Forty housings a year are needed for the drive that swings a running robot's leg sideways. Datum: the output face, z = 0, with z to the rear; all sizes in mm.

- Shaft seal 70 outside, z = 1.5 to 6.5.
- Output bearing 80 outside, z = 7 to 20; its outer ring must be clamped.
- Ring gear: 97 rim from z = 20.3, gears to z = 48. A lip on the rim, 80 outside, reaches forward to the bearing's outer ring at z = 20. Six M4 threads and three 4 mm dowels on an 89 circle, all reached from the front.
- Stator: 100 outside, z = 55 to 70; windings z = 49 to 76.
- Rear cover: 3.5 thick, seats at z = 78.5. Through it a bracket holds the drive by eight M4 screws on a 108 circle and two opposite 4 mm dowels. Until the drive is mounted, two opposite M2 screws on the same circle hold the cover; a 1.5 mm spigot centres it in the housing's bore for the stator. The cover must fit at any quarter turn.
- A 6 mm stop pin in front, on a 91 circle, at any of three places 120° apart.
- The drive enters through a 118 bore.
- Peak torque 317 Nm. Air-cooled, outdoors.

Gears and bearing share one axis, so all seats open to the rear and are bored in line: 70, 80.03, 97 and 100.06 mm. The bearing's seat is 0.15 mm deeper than the bearing, and the ring gear's rim starts 0.15 mm behind that, so the screws press its lip onto the bearing's ring.

The ring gear's reaction goes into three dowels: about 311 / (3 × 0.0445) = 2.3 kN each, 185 MPa in shear. At the rear, two dowels carry 317 / 0.108 = 2.9 kN each. I ream four holes for them, a quarter turn apart, so the cover can be turned.

The nose is 102 mm across, with 2.5 mm of wall round the gears. Three grooves, 3 mm wide and 5.5 deep, leave cooling fins beside the stator. Behind them a 15 mm collar of 116 mm takes the rear threads and passes the 118 mm bore. Turned from 7075-T6 in two chuckings, it needs no casting pattern for 40 pieces.

The model, in build123d:

```python
"""Roll housing."""

import math
from dataclasses import dataclass, replace
from functools import cache
from build123d import *

PITCH = {2: 0.4, 2.5: 0.45, 3: 0.5, 4: 0.7, 5: 0.8, 6: 1, 8: 1.25}
CLEARANCE = {2: 2.4, 2.5: 2.9, 3: 3.4, 4: 4.5, 5: 5.5, 6: 6.6}
COUNTERBORE = {2: 4.5, 2.5: 5.5, 3: 6.5, 4: 8, 5: 10, 6: 11}
REAMED = 0.2  # what a reamer takes out of a blind hole
SLIP = 0.03
BOND = 0.06
PRESS = 0.02
LEAD_IN = 0.5


def circle_of(diameter, angles):
    return [Rot(0, 0, angle) * Pos(diameter / 2, 0, 0) for angle in angles]


@dataclass(frozen=True)
class Motor:
    od: float
    stack: float
    length: float  # over both end windings
    gap_d: float
    bore: float
    rim: float
    slots: int
    poles: int
    torque: float
    peak: float
    rpm: int  # at 72 V
    grams: tuple  # stack, windings, rotor


@dataclass(frozen=True)
class Bearing:
    bore: float
    od: float
    width: float
    name: str
    grams: tuple  # outer ring, inner ring


@dataclass(frozen=True)
class Wave:
    """The spring that preloads a rotor's bearings. Fitted, each is stressed to between 850 and 1,050 MPa."""
    bore: float
    od: float
    strip: float
    waves: int
    free: float
    newtons: int


@dataclass(frozen=True)
class BoltCircle:
    m: float
    circle: float
    count: int

    @property
    def places(self):
        return circle_of(self.circle, [(k + 0.5) * 360 / self.count for k in range(self.count)])


@dataclass(frozen=True)
class Pins:
    """Dowels in a housing's front, to lock it to its link or to carry the buffers of its stops."""
    d: float
    length: float
    proud: float
    circle: float
    spread: float  # angle between them
    buffer: float = 0

    angles = property(lambda p: (0, p.spread, -p.spread))


@dataclass(frozen=True)
class SeatDowels:
    """Two dowels through a shield, which lock the housing to the link that carries it."""
    d: float
    length: float
    proud: float
    angle: float


@dataclass(frozen=True)
class Jacket:
    """A sleeve that closes a ring channel round the stator, with two ports."""
    name: str
    step: float  # where the housing widens behind its nose
    bores: tuple  # the front one is smaller, so that the ports pass its O-ring without touching it
    o_rings: tuple  # bore and z of each
    channel: tuple  # diameter, from, to
    port_z: float
    port_angle: float

    od = property(lambda j: j.bores[1] + 4)
    band = property(lambda j: j.bores[1] + 11)
    ports = property(lambda j: [Rot(0, 0, angle) * sideways(j.band / 2 - 0.5, 0, j.port_z) for angle in (0, j.port_angle)])


@dataclass(frozen=True)
class Gears:
    """Two planetary stages in one ring gear. Each pair gives the output stage first."""
    name: str
    module: float
    ring: int
    suns: tuple
    planets: tuple
    faces: tuple
    grams: tuple  # ring, carriers, sun

    pitch_d = property(lambda g: g.module * g.ring)
    sun_d = property(lambda g: [g.module * teeth for teeth in g.suns])
    ratio = property(lambda g: math.prod(1 + g.ring / teeth for teeth in g.suns))


@dataclass(frozen=True)
class Plug:
    """Two power contacts and a CAN pair in one keyed body. The cable leaves its hood straight or at the side."""
    name: str
    width: float
    thickness: float
    hood: float  # what stands out of the socket
    nose: float
    pitch: float  # of the power contacts
    pole_d: float  # their holes in the board


@dataclass(frozen=True)
class Socket:
    """For one plug, or for two side by side, so that supply and CAN loop on to the next drive. Lying, its mouth looks along x."""
    name: str
    plug: Plug
    length: float
    height: float
    halves: tuple = (1, -1)
    upright: bool = False

    pitch = property(lambda s: (s.plug.thickness if s.upright else s.plug.width) + 0.5)
    width = property(lambda s: s.pitch * len(s.halves))
    mouth_z = property(lambda s: s.height if s.upright else s.height - s.plug.thickness / 2)

    def mouth(self, half):
        y = half * self.pitch / 2
        return Pos(0, y, self.mouth_z) if self.upright else sideways(self.length / 2, y, self.mouth_z)

    def pins(self, half):
        """Plus, minus, CAN high and CAN low."""
        y, step, end = half * self.pitch / 2, self.plug.pitch, self.length / 2 - 3
        if self.upright:
            return [(end, y), (end - step, y), (-end, y + 1), (-end, y - 1)]
        return [(-end, y + step / 2), (-end, y - step / 2), (2, y + 1), (2, y - 1)]

    @property
    def poles(self):
        return [pin for half in self.halves for pin in self.pins(half)[:2]]


@dataclass(frozen=True)
class Driver:
    name: str
    d: float
    screws: BoltCircle
    socket: Socket
    socket_r: float
    lead_r: float  # where the motor's leads come through the shield
    lead_step: float
    lead_d: float

    @property
    def leads(self):
        """The three phases, then the twin lead of the thermistor in the winding."""
        return circle_of(2 * self.lead_r, [LEAD_ANGLE + k * self.lead_step for k in (-1, 0, 1, 2)])

    @property
    def bushes(self):
        """Set a little outward, toward the windings that the leads come from."""
        return [lead * Pos(0.35 * self.lead_d, 0, 0) for lead in self.leads]


@dataclass(frozen=True)
class Drive:
    name: str
    od: float
    nose: float  # diameter of the front, round bearing and gears
    motor: Motor
    main: Bearing
    seal: tuple  # bore, outside, width
    gears: Gears
    rotor_bearing: Bearing
    wave: Wave
    ring_od: float
    ring_screws: BoltCircle  # from the front, into the ring gear's rim
    ring_screw_l: float
    ring_dowels: tuple  # diameter, length, angles
    shank: float  # of the input sun
    key_l: float  # of its seat in the rotor's hub
    pilot: float
    output: BoltCircle
    output_screw: tuple  # length, and what it grips of the link
    output_dowels: tuple  # at every how many places, length, and what stands in the link
    pins: Pins
    rear: BoltCircle
    shield: float
    driver: Driver
    front: BoltCircle | None = None  # without it, the drive is mounted through its shield
    seat_dowels: SeatDowels | None = None
    jacket: Jacket | None = None
    grip_angle: float = 0  # of a cable grip's own two screws, to each side of the socket

    flat = False
    dowel_places = property(lambda d: d.output.places[::d.output_dowels[0]])
    screw_places = property(lambda d: [p for k, p in enumerate(d.output.places) if k % d.output_dowels[0]])
    bearing_z = property(lambda d: d.seal[2] + 2)
    carrier_z = property(lambda d: d.bearing_z + JOURNAL)
    ring_z = property(lambda d: d.bearing_z + d.main.width)
    ring_head_z = property(lambda d: PROUD + d.ring_screws.m + 0.5)
    rim_end = property(lambda d: d.ring_z + 2 * d.ring_screws.m - 0.5)
    input_z = property(lambda d: d.ring_z + CARRIER_LIP + d.gears.faces[0] + 2.2)
    ring_end = property(lambda d: d.ring_z + sum(d.gears.faces) + 7)
    winding_z = property(lambda d: d.ring_end + 1)
    stack_z = property(lambda d: d.winding_z + (d.motor.length - d.motor.stack) / 2)
    winding_end = property(lambda d: d.winding_z + d.motor.length)
    spring_z = property(lambda d: d.winding_end - WAVE_T)
    web = property(lambda d: [(d.winding_z + d.spring_z + k * d.key_l) / 2 for k in (-1, 1)])
    housing_end = property(lambda d: d.winding_end + 1 + SPIGOT)
    collar_z = property(lambda d: d.housing_end - 3 * d.rear.m - 3)
    length = property(lambda d: d.housing_end + d.shield)
    floor_z = property(lambda d: d.length - SPIGOT)
    board_z = property(lambda d: d.floor_z + PAD_T)
    socket_seat = property(lambda d: Pos(d.driver.socket_r, 0, d.board_z + BOARD_T))
    plug_z = property(lambda d: d.board_z + BOARD_T + d.driver.socket.mouth_z)
    cap_d = property(lambda d: d.driver.d + 4)
    grip_places = property(lambda d: circle_of(d.rear.circle, (-d.grip_angle, d.grip_angle)))


PROUD = 1
JOURNAL = 3
SPIGOT = 1.5
CLAMP_GAP, CARRIER_LIP = 0.15, 2.4  # flange and ring gear stop short by the gap, so that their screws pinch the output bearing's rings
PAD_T = 4
BOARD_T = 1.6
LEAD_ANGLE = 240
FIN_PITCH, FIN_GAP = 5, 3
WAVE_T = 1  # a wave spring's fitted height
SHIELD_SCREW = (2, 8)
LEG_DOWELS = SeatDowels(4, 16, 4.5, 45)
LEG_PLUG = Plug("Leg plug", 16, 8.2, 13, 7.5, 7.2, 2.7)  # body and contacts of the XT60
TWIN_SOCKET = Socket("Leg bus socket", LEG_PLUG, 16, 9.2)
SINGLE_SOCKET = replace(TWIN_SOCKET, name="Single bus socket", halves=(0,))
LEG_DRIVER = Driver("Leg", 80, BoltCircle(2.5, 70, 3), TWIN_SOCKET, 28, 36.8, 10, 2)
ANKLE_DRIVER = Driver("Ankle", 64, BoltCircle(2.5, 56, 3), SINGLE_SOCKET, 19, 28.8, 12, 1.5)
JACKET_PLAY = 0.12
JACKET_SCREW, JACKET_SCREW_Z, JACKET_SCREW_ANGLE = (3, 6), 29.5, 15
KNEE_JACKET_SCREWS = BoltCircle(3, 131, 4)
O_GROOVE_W = 2
O_GROOVE_DEPTH = 1.15
MEDIUM = Drive("Medium", 116, 102, Motor(100, 15, 27, 75, 62, 2.5, 24, 28, 2.4, 6.7, 5100, (255, 250, 177)),
               Bearing(50, 80, 13, "crossed roller bearing 50 x 80 x 13, one-piece rings, 20.9 kN", (157, 113)), (60, 70, 5),
               Gears("Medium", 0.8, 100, (24, 14), (4, 3), (9, 5), (210, 255, 25)), Bearing(40, 52, 7, "thin ball bearing 40 x 52 x 7, shielded", (17, 15)),
               Wave(40.2, 44.8, 0.45, 5, 1.7, 115), ring_od=97, ring_screws=BoltCircle(4, 89, 6), ring_screw_l=20, ring_dowels=(4, 26, (60, 180, 300)), shank=12, key_l=11, pilot=22,
               output=BoltCircle(6, 37, 8), output_screw=(25, 6), output_dowels=(4, 24, 6), pins=Pins(6, 22, 6, 91, 120, 10),
               rear=BoltCircle(4, 108, 8), shield=3.5, driver=LEG_DRIVER, seat_dowels=LEG_DOWELS, grip_angle=34)
ANKLE = Drive("Ankle", 82, 72, Motor(70, 18, 28, 51, 40, 2, 18, 20, 1.25, 3.5, 5400, (161, 110, 117)),
              Bearing(30, 55, 10, "crossed roller bearing 30 x 55 x 10, one-piece rings, 8.36 kN", (71, 49)), (38, 48, 4),
              Gears("Ankle", 0.6, 90, (22, 12), (4, 3), (14, 6), (135, 140, 8)), Bearing(20, 32, 7, "thin ball bearing 20 x 32 x 7, shielded", (11, 7)),
              Wave(20.2, 24.8, 0.3, 3, 1.8, 37), ring_od=68, ring_screws=BoltCircle(3, 61, 6), ring_screw_l=16, ring_dowels=(3, 20, (60, 180, 300)), shank=12, key_l=12, pilot=11,
              output=BoltCircle(4, 22, 8), output_screw=(20, 4), output_dowels=(2, 24, 8), pins=Pins(5, 16, 5, 64, 120),
              rear=BoltCircle(3, 76, 4), shield=3, driver=ANKLE_DRIVER, front=BoltCircle(4, 64, 4), grip_angle=22)
ROLL = replace(MEDIUM, gears=Gears("Roll", 0.7, 114, (30, 12), (4, 3), (13, 8), (245, 320, 27)))
ANKLE_CLOCK = 180  # the ankle drive's socket looks to the rear


def frame(origin, z, x):
    return Location(Plane(origin=origin, x_dir=x, z_dir=z))


FLIP = Rot(180, 0, 0)


def section(corners):
    """Half the section of a turned piece: corners (diameter, z), or (diameter, z, chamfer)."""
    spots, points = [Vector(c[0] / 2, 0, c[1]) for c in corners], []
    for k, corner in enumerate(corners):
        beside = (spots[k - 1], spots[(k + 1) % len(spots)])
        points += [spots[k] + (p - spots[k]).normalized() * corner[2] for p in beside] if len(corner) > 2 else [spots[k]]
    return Face(Wire.make_polygon(points))


def sink(diameter, depth, start=0):
    """A round hole down from the current places."""
    with Locations((0, 0, -start)):
        Cylinder(diameter / 2, depth, align=(Align.CENTER, Align.CENTER, Align.MAX), mode=Mode.SUBTRACT)


def tap(m, depth):
    """A blind thread, drilled two pitches deeper."""
    sink(m, depth)
    sink(m - PITCH[m], depth + 2 * PITCH[m])


def ream(d, depth):
    """A blind dowel hole, drilled 1 deeper."""
    sink(d, depth)
    sink(round(d) - REAMED, depth + 1)


def counterbore(m, depth, grip):
    """Room for a cap screw that grips the last millimetres of depth."""
    sink(CLEARANCE[m], depth)
    if depth > grip:
        sink(COUNTERBORE[m], depth - grip)


def rear_dowel_places(drive, turns=(0, 180)):
    return circle_of(drive.rear.circle, [drive.seat_dowels.angle + turn for turn in turns])


def sideways(x, y=0, z=0, way=1):
    """A place on a face that looks toward +x (way 1) or -x."""
    return frame((x, y, z), (way, 0, 0), (0, way, 0))


def jacket_screw_places(diameter, count=3):
    return [Rot(0, 0, JACKET_SCREW_ANGLE + k * 360 / count) * sideways(diameter / 2, 0, JACKET_SCREW_Z) for k in range(count)]


def on_front(places):
    """On a housing's front, looking out of it."""
    return [Pos(0, 0, PROUD) * p * FLIP for p in places]


def ring_dowel_places(d):
    return circle_of(d.ring_screws.circle, d.ring_dowels[2])


def groove(outside, root, z, width):
    return [(outside, z), (root, z), (root, z + width), (outside, z + width)]


def o_groove(bore, z):
    return groove(bore - JACKET_PLAY, bore - 2 * O_GROOVE_DEPTH, z - O_GROOVE_W / 2, O_GROOVE_W)


def housing(d):
    """Every seat is bored from behind: seal, output bearing, ring gear, stator, shield. The shield fits at every quarter turn."""
    if j := d.jacket:
        (front, rear), (root, first, last) = (bore - JACKET_PLAY for bore in j.bores), j.channel
        grooves = [o_groove(bore, z) for bore, (_, z) in zip(j.bores, j.o_rings)]
        flank = [(d.nose, j.step), (front, j.step, 0.7), *grooves[0], (front, first), (root, first),
                 (root, last), (rear, last, LEAD_IN), *grooves[1], (rear, d.collar_z), (d.od, d.collar_z)]
    else:
        count = int((d.collar_z - d.ring_end + 3) // FIN_PITCH)
        fins = [d.collar_z - FIN_GAP - k * FIN_PITCH for k in range(count)][::-1]
        flank = [(d.nose, fins[0] - 2), (d.od, fins[0] - 2), *(c for z in fins for c in groove(d.od, d.motor.od + 5, z, FIN_GAP))]
    step, quarters = d.ring_z + 0.3 - CLAMP_GAP, range(0, 360, 90)
    room = [(d.motor.od - 3, d.stack_z), (d.motor.od - 3, d.winding_z - 1), (d.ring_od, d.winding_z - 1, 0.3)] if d.flat else [(d.ring_od, d.stack_z)]
    with BuildPart() as part:
        revolve(section([(d.seal[1], PROUD, LEAD_IN), (d.nose, PROUD, LEAD_IN if d.front else 1), *flank, (d.od, d.housing_end, LEAD_IN),
                         (d.motor.od + BOND, d.housing_end, 0.3), (d.motor.od + BOND, d.stack_z), *room, (d.ring_od, step),
                         (d.main.od + SLIP, step, 0.3), (d.main.od + SLIP, d.bearing_z), (d.seal[1], d.bearing_z)]), Axis.Z)
        with Locations((0, 0, d.housing_end)):
            with Locations(*d.rear.places):
                tap(d.rear.m, 2.5 * d.rear.m + 0.5)
            if dowels := d.seat_dowels:
                with Locations(*rear_dowel_places(d, quarters)):
                    ream(dowels.d - PRESS, dowels.length - dowels.proud - d.shield)
            if d is ANKLE:
                with Locations(*[Rot(0, 0, ANKLE_CLOCK) * p for p in d.grip_places]):
                    tap(3, 8)
            if not d.front:
                with Locations(*circle_of(d.rear.circle, quarters)):
                    tap(SHIELD_SCREW[0], SHIELD_SCREW[1] - 2)
        with Locations(*on_front(d.ring_screws.places)):
            counterbore(d.ring_screws.m, step - PROUD, step - d.ring_head_z)
        with Locations(*on_front(ring_dowel_places(d))):
            sink(d.ring_dowels[0] - PRESS, step - PROUD)
        with Locations(*on_front(circle_of(d.pins.circle, d.pins.angles))):
            ream(d.pins.d - PRESS, d.pins.length - d.pins.proud)
        if d.front:
            with Locations(*on_front(d.front.places)):
                tap(d.front.m, 2.5 * d.front.m + 0.5)
        if d.flat:  # the jacket goes on for a left or a right leg
            with Locations(*[Pos(0, 0, j.step) * p * FLIP for p in replace(KNEE_JACKET_SCREWS, count=8).places]):
                sink(JACKET_SCREW[0], d.winding_z - j.step)
        elif d.jacket:
            with Locations(*jacket_screw_places(d.nose, 6)):
                sink(JACKET_SCREW[0], (d.nose - d.ring_od) / 2 + 1)
    return part.part


@cache
def make_roll_housing():
    return housing(ROLL)


def way_of(place, x=0, y=0, z=1):
    return [round(v, 6) for v in (place * Pos(x, y, z)).position - place.position]


def end(body, place, way=(0, 0, 1)):
    return [(body, place.position, Vector(way_of(place, *way)))]


result = make_roll_housing()
```
